- The shaft on which a glass lifter's pane frame turns by hand in its carrier.
- Datum: the pad-side face of the frame's aluminium plate, 15.9 thick. Distances run toward the carrier.
- The plate has a 35.2 bore, chamfered 2 mm at the datum, and round it six M8 threads, evenly spaced on a 64 circle.
- Two dry bushes, bore 35: from 19.9 to 45.9 and from 48.7 to 74.7.
- Next, with 0.2 mm of end play, a 3 mm washer that must turn with the shaft; its bore has two flats 31.2 apart. Then, from 78.0, a clamping collar, M30 x 1.5 and 15 high.
- The collar must be able to set the end play although the stack may come out 0.4 mm shorter or over 1 mm longer.
- Pane upright: 6.2 kN across the shaft, 66 in front of the datum. Pane flat: 6.9 kN along the shaft, pulling the frame away from the carrier.
- In front of the datum there is 25 mm of room.
- It must come off for repair. 300 a year.

Bending decides the diameter. The upright pane pulls 99 mm in front of the middle of the first bush: 6.2 kN x 99 mm / 4,195 mm³ = 146 MPa in a 35 mm journal. 42CrMo4 carries that, turned from bar and zinc plated.

The flange, 92 across and 19 thick, sits on the pad side of the plate. When the pane is flat, the plate rests on it, and the six M8 screws do not carry the weight. Their heads are sunk 9 mm, clear of the glass. A 2 mm fillet eases the corner where the journal meets the flange.

The journal ends at 77.5, half a millimetre short of the collar, so the collar can be screwed down to a feeler gauge before it meets the shoulder. Two flats, 31 apart over the last 4 mm, drive the washer. The washer rubs on the bush, and the collar is never turned by the pane.

The part in build123d (millimetres):

```python
"""Spindle."""

from build123d import *

CLEAR = {2.5: 2.9, 3: 3.4, 4: 4.5, 5: 5.5, 6: 6.6, 8: 9, 12: 12.2, 16: 16.5}
lead_in, edge_break = 1, 0.5  # chamfers
plate_z = 60
plate_t = 15.88
wear_t = 3.04
wear_z = plate_z + plate_t
spindle_d, spindle_play, flange_d, flange_t, flange_pcd, flange_m, flange_bore, flange_deep = 35, 0.04, 92, 19, 64, 8, 14, 9
flange_angles = range(30, 360, 60)
spindle_root_r = 2  # fillet at the flange; the centre plate's seat is chamfered for it
collar_m = 30
collar_h = 15
relief_d = 27.6
relief_w = 3.15
thread_lead = 1.2
thrust_t = 3
keyed_t = 3.04
key_flats = 31
key_len = 4
hub_bush = (35, 39, 26, 47)
block_t = 50.8
block_z0 = wear_z + wear_t + thrust_t
block_z1 = block_z0 + block_t
end_play = 0.2  # as set with the collar
collar_z = block_z1 + (hub_bush[1] - hub_bush[0]) / 2 + end_play + keyed_t  # the collar is screwed down on a feeler gauge, then pinched
collar_take_up = 0.5  # the spindle's shoulder stands back from the collar, which takes up the scatter of stock and coat
spindle_shoulder = collar_z - plate_z - collar_take_up
spindle_len = collar_z - plate_z + collar_h + 1


def polar(centre, r, angle):
    return centre + Vector(r, 0).rotate(Axis.Z, angle)


UP = (Align.CENTER, Align.CENTER, Align.MIN)
Z = Vector(0, 0, 1)


def aim(at, way=Z, x=None):
    return Plane(Vector(at), x_dir=x, z_dir=way).location


def turned(profile):
    """A body of revolution about z from (radius, height) points."""
    with BuildPart() as body:
        with BuildSketch(Plane.XZ):
            Polygon(*profile, align=None)
        revolve(axis=Axis.Z)
    return body.part


FLANGE_HOLES = [polar(Vector(), flange_pcd / 2, a) for a in flange_angles]

r, f, m = (spindle_d - spindle_play) / 2, flange_d / 2, collar_m / 2
with BuildPart() as part:
    add(turned([(0, -flange_t), (f - lead_in, -flange_t), (f, lead_in - flange_t), (f, -edge_break), (f - edge_break, 0), (r, 0), (r, spindle_shoulder - edge_break), (r - edge_break, spindle_shoulder),
                (relief_d / 2, spindle_shoulder), (relief_d / 2, spindle_shoulder + relief_w), (m, spindle_shoulder + relief_w), (m, spindle_len - thread_lead), (m - thread_lead, spindle_len), (0, spindle_len)]))
    fillet(part.edges().filter_by(GeomType.CIRCLE).filter_by_position(Axis.Z, 0, 0).sort_by(SortBy.RADIUS)[0], spindle_root_r)
    with Locations(*[aim(p - Z * flange_t, -Z) for p in FLANGE_HOLES]):
        CounterBoreHole(CLEAR[flange_m] / 2, flange_bore / 2, flange_deep)
    with Locations(*[(0, s * (key_flats + spindle_d) / 2, spindle_shoulder - key_len) for s in (1, -1)]):
        Box(spindle_d, spindle_d, key_len, align=UP, mode=Mode.SUBTRACT)  # flats

result = part.part
```
